You are designing the cylindrical wall of an autoclave's pressure vessel. It holds wet steam at up to 134 °C and 0.24 MPa, six cycles a day for ten years, with a water test at 0.45 MPa.

Heights are from its lower edge; 0° is right, 90° the rear. A dished bottom is welded on below and a flange's neck at 439 mm, both of 340 mm bore and 3 mm thick.

- Threaded ports with 18 mm spigots: 90° at heights 27 and 175, −20° at 27. One with a 25 mm spigot: 90° at 275.
- Three 8 mm rods at 30°, 150° and 270°, height 37, share 355 N from the shelf.
- Lugs at 45° and 225° each pull up with 13 kN at 0.24 MPa and 24 kN at the water test, 63 mm outside the wall, through a 6 mm doubler from height 297 upward.
- Four legs hold the lowest 60 mm.

We build 1,500 a year.

Steam alone would allow a thinner wall: at the water test 3 mm sees 0.45 × 170 / 3 = 26 MPa, and 304 yields at about 205. I keep 3 mm for two other reasons. It matches the bottom and the flange's neck, so the edges butt without a step. And each lug puts 13 kN × 63 mm = 820 N m into the wall in service, and 24 kN × 63 mm = 1,510 N m at the water test, which the doubler spreads but doesn't remove. That area is to be proved with strain gauges, up to the test's 0.45 MPa.

The blank is laser cut, rolled to a 340 mm bore and closed with one straight butt seam. The holes are drilled in a jig afterwards, as rolling would distort them. They are 18, 25 and 8 mm, the sizes of the spigots and rods, so each part locates itself for welding. The lowest ports still leave 18 mm of plain wall above the bottom weld. 304 suits wet steam, and the shell is passivated.

The model, in FreeCAD:

```python
"""Shell."""

from math import cos, radians, sin

import FreeCAD as App
import Part
from FreeCAD import Vector

TOP_Z = 870
BORE, DEPTH, PLATE = 340, 550, 3
R_IN, R_OUT = BORE / 2, BORE / 2 + PLATE
FLANGE_H = 28
NECK = 8
SEAT_Z = TOP_Z + 20
FLOOR_Z, LUG_Z = SEAT_Z - DEPTH, SEAT_Z - FLANGE_H
DISH_H = 75
SHELL_Z = FLOOR_Z + DISH_H
SHELL_H = LUG_Z - NECK - SHELL_Z
SMALL_SOCKET = (22, 18)
LARGE_SOCKET = (30, 25)
TEE_Z = 590
STEAM_Z = 442
SENSOR_ANGLE = -20
RELIEF_Z = 690
REST_D = 8
REST_ANGLES = (30, 150, 270)
SHELF_Z = 456
REST_Z = SHELF_Z - REST_D / 2


def ring(outside, bore, high):
    return Part.makeCylinder(outside / 2, high).cut(Part.makeCylinder(bore / 2, high))


def polar(r, angle):
    return r * cos(radians(angle)), r * sin(radians(angle))


SMALL_PORTS = [(90, TEE_Z), (SENSOR_ANGLE, STEAM_Z), (90, STEAM_Z)]
SHELL_PORTS = [*[(*at, SMALL_SOCKET[1]) for at in SMALL_PORTS], (90, RELIEF_Z, LARGE_SOCKET[1]), *[(angle, REST_Z, REST_D) for angle in REST_ANGLES]]


part = ring(2 * R_OUT, BORE, SHELL_H)
for angle, z, d in SHELL_PORTS:
    start = Vector(*polar(R_IN - 2 * PLATE, angle), z - SHELL_Z)
    outward = Vector(*polar(1, angle), 0)
    part = part.cut(Part.makeCylinder(d / 2, 4 * PLATE, start, outward))

result = part
Part.show(result)
```
